Design the anticlockwise propeller, seen from above, for a small quadcopter; 600,000 are needed a year. It goes on a plain 1 mm motor shaft that ends 5.4 mm above the motor's face, and the pod round the motor rises to 0.95 mm above that face.

It must lift 13 g at about 17,700 rpm and run up to 21,800 rpm. The motor is rated at 0.8 mN m. The radius may not pass 34 mm. When the craft is folded, a neighbouring propeller lies parallel at the same height with its centre line 9.7 mm away, and the two must not touch. It will hit walls and furniture, and the user changes it by hand.

Polypropylene bends on a wall where a stiffer plastic would snap, and moulding gives the twisted blade at no extra cost per piece.

I stop at 26.5 mm radius. That needs an estimated 0.76 mN m in the hover; torque for the same lift grows with radius, so 34 mm would ask 0.98, above the motor's rating. The blade is widest at 7.4 mm, which leaves 2.3 mm to the parallel neighbour. Its pitch falls from 28° near the hub to 14° at the tip, and it is 0.78 mm thick so that the mould fills.

At 21,800 rpm each blade, about 0.1 g centred near 14 mm, pulls with some 7 N. Over about 3 mm² at the root that is under 3 MPa.

The hub starts 0.5 mm above the pod and takes nearly 4 mm of shaft. Three flats in its 1.1 mm bore stand 0.1 mm under the shaft's diameter, so it presses on by hand.

The craft's clockwise propellers fit the same shaft, and unmarked, only the twist of the blades would tell the two apart. Swapped, this one pushes down and the craft tips over at take-off. So each blade has a raised B on top near the hub, 2 mm high and 0.15 mm proud; one on each keeps the balance. The instructions must show that the front left and rear right motors take it.

The model, in CadQuery:

```python
"""The anticlockwise propeller, about its shaft's axis. z = 0 is the ground under the craft; the motor's face is at z = 24.45."""

import math
import cadquery as cq

THIN = 0.95  # from the motor's face up to the pod's top
LEAD_IN = 0.3
POD_TOP_Z = 25.4
SHAFT_D = 1
SHAFT_OUT = 5.4
MOTOR_TOP_Z = POD_TOP_Z - THIN
HUB_R, HUB_Z, HUB_TOP_Z, BLADE_Z = 2.05, 25.9, 32.3, 28.4
HUB_BORE, HUB_PRESS = 1.1, 0.1  # three flats in the bore grip the shaft; on its diameter
BLADE_ROWS = [  # radius, width in plan, pitch angle
    (1, 3.2, 30), (4, 4.3, 28), (7, 5.4, 26), (10, 6.4, 24), (13, 7.1, 22), (16, 7.4, 20), (19, 7.3, 18),
    (21.5, 6.6, 17), (23.5, 5.6, 16), (25, 4.2, 15), (26, 2.6, 14), (26.5, 1, 14),
]
BLADE_T, BLADE_CAMBER = 0.78, 0.045  # so that it fills
BLADE_SECTION = [(-1, 0.45), (-0.93, 0.85), (-0.8, 1), (-0.4, 1), (0, 1), (0.4, 1), (0.8, 1), (0.93, 0.85), (1, 0.45)]  # place across, share of the thickness
MARK_X, MARK_RISE, MARK_SLOPE = 5, 0.15, 27  # the B on each blade: its radius, how proud it stands, and the blade's pitch there


def sin(degrees):
    return math.sin(math.radians(degrees))


def cos(degrees):
    return math.cos(math.radians(degrees))


def tan(degrees):
    return math.tan(math.radians(degrees))


def camber_line(width, angle, hand):
    """Trailing edge, middle and leading edge of a blade on +x; hand 1 turns anticlockwise from above."""
    rise = width / 2 * tan(angle)
    return (-hand * width / 2, BLADE_Z - rise), (0, BLADE_Z + BLADE_CAMBER * width), (hand * width / 2, BLADE_Z + rise)


def propeller(hand):
    sections = []
    for radius, width, angle in BLADE_ROWS:
        (y0, z0), (_, z1), (y2, z2) = camber_line(width, angle, hand)
        skins = []
        for way in (1, -1):
            points = [
                cq.Vector(radius, u * y2, z1 + u * (z2 - z0) / 2 - u * u * (z1 - BLADE_Z) + way * share * BLADE_T / 2 / cos(angle))
                for u, share in BLADE_SECTION
            ]
            skins.append(cq.Edge.makeSpline(points, parameters=[math.asin(u) for u, _ in BLADE_SECTION]))
        top, bottom = skins
        ends = [
            cq.Edge.makeLine(top.startPoint(), bottom.startPoint()),
            cq.Edge.makeLine(top.endPoint(), bottom.endPoint()),
        ]
        sections.append(cq.Wire.assembleEdges([top, bottom, *ends]))
    blade = cq.Workplane(obj=cq.Solid.makeLoft(sections))

    dome_z = HUB_TOP_Z - HUB_R
    hub = (
        cq.Workplane("YZ")
        .moveTo(0, HUB_Z)
        .lineTo(HUB_R, HUB_Z)
        .lineTo(HUB_R, dome_z)
        .threePointArc((HUB_R * cos(45), dome_z + HUB_R * sin(45)), (0, HUB_TOP_Z))
        .close()
        .revolve(360, (0, 0), (0, 1))
    )

    grip = (SHAFT_D - HUB_PRESS) / 2
    bore_depth = MOTOR_TOP_Z + SHAFT_OUT - HUB_Z
    base = cq.Workplane("XY", origin=(0, 0, HUB_Z))
    flats = base.polygon(3, 2 * grip / cos(60)).extrude(bore_depth)
    bore = base.circle(HUB_BORE / 2).extrude(bore_depth).intersect(flats)
    lead_in = (
        cq.Workplane("XZ")
        .polyline([(0, HUB_Z), (grip + LEAD_IN, HUB_Z), (0, HUB_Z + grip + LEAD_IN)])
        .close()
        .revolve(360, (0, 0), (0, 1))
    )
    return (
        hub.union(blade)
        .union(blade.rotate((0, 0, 0), (0, 0, 1), 180))
        .cut(bore)
        .cut(lead_in)
    )


def make_propeller_b():
    """With a raised B on top of each blade, which tells it from the clockwise one."""
    plain = propeller(1)
    mark = (  # its top follows the blade's
        cq.Workplane("XY", origin=(MARK_X, 0, HUB_Z))
        .polyline([(-0.7, -1), (0.4, -1), (0.7, -0.7), (0.7, -0.2), (0.5, 0), (0.7, 0.2), (0.7, 0.7), (0.4, 1), (-0.7, 1)])
        .close()
        .pushPoints([(-0.05, 0.425), (-0.05, -0.425)])
        .rect(0.7, 0.55)
        .extrude(HUB_TOP_Z - HUB_Z)
        .intersect(plain.translate((0, 0, MARK_RISE / cos(MARK_SLOPE))))
    )
    return plain.union(mark).union(mark.rotate((0, 0, 0), (0, 0, 1), 180))


result = make_propeller_b()
```
